The frame joins a robot's mast to its neck, shoulders and upper covers. Origin: mast axis at the torso's hem; y to the rear.

- Mast: 60 mm square, top at z 190, M6 threads in its front face at x ±12, z 40, 110 and 172. A rubber cable comb, 58 mm square and 6 mm thick, lies on its top.
- Side struts: inner faces at x ±121, M6 screws at y 0, z 30 and 60.
- Neck plate: 238 x 92 mm, underside at z 296, M5 screws at x ±102, y -8 and 24.
- Shoulder mounts: on the x ±121 faces at z 266, 50 mm across, 20 mm spigot, three M4 on a 35 mm circle.
- Front covers: screws from behind at (±80, 35), (±80, 205) and (±42, 265).
- Back cover: M4 from the rear at y 45, x ±102, z 45 and 215.
- Circuit boards of 70 x 100 and 50 x 60 mm, and a camera bracket with M4 at x ±20, z 199.

Loads: 150 N down on the head, up to 190 mm from the axis; 215 N up at a shoulder, 115 mm outside its face. Twelve a year, dry indoor use.

Nearly all of these faces lie in front of the mast, at its sides or just above, so one channel can reach them. I bend it from 3.04 mm 5052-H32, which takes an inside radius of one thickness. The web lies on the mast's front, and the flanges' outer faces stand at x ±121 for struts and shoulder mounts.

Short lips turn inward at y 45 for the back cover. Ears turn inward at z 296 and support the neck plate over 57 mm of depth. Lips and ears are bent first, while the blank is still flat.

Sheet this thin holds few threads, so pressed-in nuts serve the struts, neck plate, back cover and camera bracket. The boards sit on pressed standoffs. The camera bracket's nuts stand 5 mm above the mast's top, but reach back to y -28, and would bite 1 mm into the front edge of a full 58 mm comb there. I ask the comb's designer to cut that edge back by 2 mm, to y -27, which leaves 1 mm of air behind the nuts.

A lift at the shoulder makes 215 x 0.115 = 24.7 N m. Shared over the three M4 screws, the lowest carries about 450 N, which it bears easily; how far the flange gives is to be tested. The web has four windows, and two of them pass cables to the front.

CAD program (build123d, mm):

```python
"""Torso frame. A channel on the front of the mast, with lips for the back cover and ears for the neck plate."""

import math
from build123d import *

FRAME_T = 3.04
CLEAR = {2.5: 2.9, 3: 3.4, 4: 4.5, 5: 5.5, 6: 6.6, 8: 9}  # ISO 273 medium
CLINCH = {3: (4.2, 6.3, 1.5), 4: (5.4, 7.9, 2), 5: (6.4, 8.7, 2), 6: (8.7, 11, 4)}  # shank, body, height
STANDOFF_D = 4.2
X, Y, Z = Vector(1, 0, 0), Vector(0, 1, 0), Vector(0, 0, 1)
SIDES = (1, -1)


def grid(dx, dy, x=0, y=0):
    """The four corners of a rectangle."""
    return [(x + i * dx / 2, y + j * dy / 2) for i in SIDES for j in SIDES]


def ring(d, *angles):
    """Points on a pitch circle."""
    return [(d / 2 * math.cos(math.radians(a)), d / 2 * math.sin(math.radians(a))) for a in angles]


BOARD_MARGIN = 5
MAST = 60
MAST_SCREW = 12
STRUT_T = 12
STRUT_X = 127
STRUT_TOP = 825
STRUT_HOLES = (15, 45)  # from each end
HEM_Z = 750
CHEST_SCREWS, BIB_SCREWS = [(80, 35), (-80, 35), (80, 205), (-80, 205)], [(42, 265), (-42, 265)]
FRAME_HALF, FRAME_Z, FRAME_TOP, FRAME_REAR, FRAME_SCREWS = STRUT_X - STRUT_T / 2, 12, 296, 45, (40, 110, 172)
FRAME_FRONT = -MAST / 2 - FRAME_T
LIP_X, LIP_END, LIP_HEIGHTS, LIP_WIDTH, SHOULDER_SCREWS = 102, 92, (45, 215), 36, (-8, 24)
NECK_BOARD_AT, NECK_BOARD_SIZE, AMPLIFIER_AT, AMPLIFIER_SIZE = (-74, 130), (70, 100), (74, 130), (50, 60)
BRACKET_SCREW_Z = 199
POD_Z = 266
MOUNT_PILOT = 20
MOUNT_HOLES = 35
MOUNT_FIXED = ring(MOUNT_HOLES, 30, 150, 270)


def at(point, way=Z):
    """A place whose z axis points that way."""
    return Plane(origin=Vector(point), z_dir=way).location


def boss(d, points, way, length, mode=Mode.ADD):
    """Round bosses that rise from the points."""
    with Locations(*(at(p, way) for p in points)):
        Cylinder(d / 2, length, align=(Align.CENTER, Align.CENTER, Align.MIN), mode=mode)


def bore(d, points, way, depth):
    """Plain holes from the points."""
    boss(d, points, way, depth, Mode.SUBTRACT)


def lifted(points, z):
    return [(x, y, z) for x, y in points]


def upright(points, y):
    return [(x, y, z) for x, z in points]


def front_plane(y):
    """Sketches in x and z; its normal points to the front."""
    return Plane.XZ.offset(-y)


def folded(points, t, plane):
    """The section of a sheet along its middle line, with bends of one thickness inside."""
    points = [Vector(p) for p in points]
    runs = [(b - a).normalized() for a, b in zip(points, points[1:])]
    with BuildSketch(plane) as s:
        with BuildLine():
            for off in (t / 2, -t / 2):
                last = points[0] + Z.cross(runs[0]) * off
                for corner, u, v in zip(points[1:], runs, runs[1:]):
                    back = 1.5 * t * math.tan(math.radians(u.get_angle(v)) / 2)
                    start = Line(last, corner - u * back + Z.cross(u) * off) @ 1
                    last = corner + v * back + Z.cross(v) * off
                    TangentArc(start, last, tangent=u)
                Line(last, points[-1] + Z.cross(runs[-1]) * off)
            for end, run in ((points[0], runs[0]), (points[-1], runs[-1])):
                Line(end + Z.cross(run) * (t / 2), end - Z.cross(run) * (t / 2))
        make_face()
    return s.sketch


def board_holes(size, middle=(0, 0)):
    return grid(size[0] - 2 * BOARD_MARGIN, size[1] - 2 * BOARD_MARGIN, *middle)


STRUT_HIGH = [Vector(STRUT_X, 0, STRUT_TOP - d) for d in STRUT_HOLES]
FRAME_STANDOFFS = [*board_holes(NECK_BOARD_SIZE, NECK_BOARD_AT), *board_holes(AMPLIFIER_SIZE, AMPLIFIER_AT)]
SHOULDER_HOLES = [(s * LIP_X, y) for s in SIDES for y in SHOULDER_SCREWS]
BRACKET_SCREWS = [(s * 20, BRACKET_SCREW_Z) for s in SIDES]

t = FRAME_T
side, web, edge, top = FRAME_HALF - t / 2, FRAME_FRONT + t / 2, FRAME_REAR - 9, FRAME_TOP - 16
with BuildPart() as p:
    extrude(folded([(-side, edge), (-side, web), (side, web), (side, edge)], t, Plane.XY.offset(FRAME_Z)), top - FRAME_Z)
    for s in SIDES:
        for z in LIP_HEIGHTS:
            extrude(folded([(s * side, edge), (s * side, FRAME_REAR - t / 2), (s * LIP_END, FRAME_REAR - t / 2)], t, Plane.XY.offset(z)), LIP_WIDTH / 2, both=True)
        extrude(folded([(s * side, top), (s * side, FRAME_TOP - t / 2), (s * LIP_END, FRAME_TOP - t / 2)], t, front_plane(edge)), edge + 21)
        bore(CLINCH[4][0], [(s * LIP_X, FRAME_REAR, z) for z in LIP_HEIGHTS], -Y, t)
        bore(CLINCH[6][0], [(s * FRAME_HALF, 0, point.Z - HEM_Z) for point in STRUT_HIGH], X * -s, t)
        bore(MOUNT_PILOT + 0.3, [(s * FRAME_HALF, 0, POD_Z)], X * -s, t)
        bore(CLEAR[4], [(s * FRAME_HALF, y, POD_Z + z) for y, z in MOUNT_FIXED], X * -s, t)
    bore(CLINCH[5][0], lifted(SHOULDER_HOLES, FRAME_TOP), -Z, t)
    bore(CLEAR[6], [(s * MAST_SCREW, FRAME_FRONT, z) for s in SIDES for z in FRAME_SCREWS], Y, t)
    bore(CLEAR[4], upright([*CHEST_SCREWS, *BIB_SCREWS], FRAME_FRONT), Y, t)
    bore(CLINCH[4][0], upright(BRACKET_SCREWS, FRAME_FRONT), Y, t)
    bore(STANDOFF_D, upright(FRAME_STANDOFFS, FRAME_FRONT), Y, t)
    with BuildSketch(front_plane(FRAME_FRONT)):
        with Locations((62, 232), (-62, 232)):
            RectangleRounded(50, 30, 10)
        with Locations((52, 58), (-52, 58)):
            RectangleRounded(26, 34, 10)
    extrude(amount=-t, mode=Mode.SUBTRACT)

result = p.part
```
